- Blanks a camera opening in the side of a vehicle hull until a customer wants a camera there.
- Origin at the opening's centre. The opening is 102 x 26 mm with 3 mm corners, in a flat painted steel wall.
- Two closed M4 threads in the wall, at x = ±65 mm on the centreline.
- It is bedded in elastic sealant and must keep out dust and splashes.
- A tyre's inner face runs 62 mm out from the wall nearby and throws mud and small stones.
- It must come off from outside.
- Needed: 100 a year.

With only two screws, 130 mm apart, the plate itself has to press the sealant evenly between them. I make it 6 mm thick, 27 times as stiff as a 2 mm sheet of the same outline, and it shrugs off stones as well.

The outline is 146 x 50 mm with 3 mm corners. That gives 12 mm of sealing land above and below the opening and 22 mm at each end, where the screws sit outside the opening. Their holes are 4.8 mm, which allows for some error in the wall's threads.

It is laser cut from aluminium 5052 and needs no bending or machining. Tumbling rounds the cut edges so that the powder coat holds on them. The coat also keeps the aluminium apart from the steel wall in the wet.

CAD program (OpenSCAD, mm):

```openscad
// Side cover. Blanks the opening for a side camera.

$fn = 96;

CAP_T = 6;
BEZEL_W = 146;
BEZEL_H = 50;
BEZEL_R = 3;
BEZEL_SCREW = 65;
CLEAR_M4 = 4.5;

module rounded_rectangle(w, h, r) {
    offset(r) square([w - 2 * r, h - 2 * r], center = true);
}

linear_extrude(CAP_T)
    difference() {
        rounded_rectangle(BEZEL_W, BEZEL_H, BEZEL_R);
        for (x = [-BEZEL_SCREW, BEZEL_SCREW])
            translate([x, 0]) circle(d = CLEAR_M4 + 0.3);
    }
```
